On a lifting column, profile guide rails run up walls of 8 mm folded steel, which are not straight enough to seat them. This part carries the lower end of one rail.

Requirements:
- Datum: the rail's lower end, on its centreline. The part carries the rail from 0 to 1,340 mm, and another piece carries it from there up.
- The rail is 34 mm wide, and its underside lies 15 mm off the wall.
- M8 x 30 screws hold the rail every 80 mm, the first at 20 mm. 17 mm of each screw lies within the rail.
- The rail needs a straight edge to lie against on one side. The running blocks pass 7 mm above its underside.
- One block, 112 mm long, pulls up to 7 kN away from the wall.
- The wall is flat and clear for 38 mm to each side of the rail's centreline, welds included.
- 80 a year.

The folded wall cannot guide a rail, so the pad has to bring a true surface to it. It is an S235 bar welded to the wall. Seat and shoulder are milled after welding, when the heat has done its bending.

The section is 50 mm wide and 15 mm thick under the rail. That leaves 8 mm on each side of the 34 mm rail. On one side these 8 mm rise as a shoulder, 5 mm high, which sets the rail's line. The blocks pass 2 mm above it.

Seventeen M8 threads go right through, from 20 to 1,300 mm. Each screw has 13 mm of thread in the pad, so the thin wall behind is not relied on. The pad's end at 1,340 mm falls midway between two screws, and the rail is held 40 mm to each side of the joint.

CAD program (CadQuery, mm):

```python
"""Lower rail pad."""

import cadquery as cq

RAIL_W = 34
RAIL_PITCH = 80
RAIL_SCREW = 8
RAIL_END = 20
RAIL_SHOULDER = 5
RAIL_PAD = (50, 15)
PAD_JOINT = 1340  # two lengths under each rail, as the mill reaches 2440 at one clamping


def rail_holes(length):
    return [(0, RAIL_END + k * RAIL_PITCH) for k in range((length - 2 * RAIL_END) // RAIL_PITCH + 1)]


def rail_pad(section, length):
    """The rail lies on its +y face, against the shoulder."""
    w, h = section[0] / 2, section[1] / 2
    pad = (
        cq.Workplane("XY")
        .polyline([(w, -h), (-w, -h), (-w, h), (RAIL_W / 2, h), (RAIL_W / 2, h + RAIL_SHOULDER), (w, h + RAIL_SHOULDER)])
        .close()
        .extrude(length)
    )
    return (
        pad.copyWorkplane(cq.Workplane("XZ", origin=(0, -h, 0)))
        .pushPoints(rail_holes(length))
        .hole(RAIL_SCREW, 2 * h)
    )


result = rail_pad(RAIL_PAD, PAD_JOINT)
```
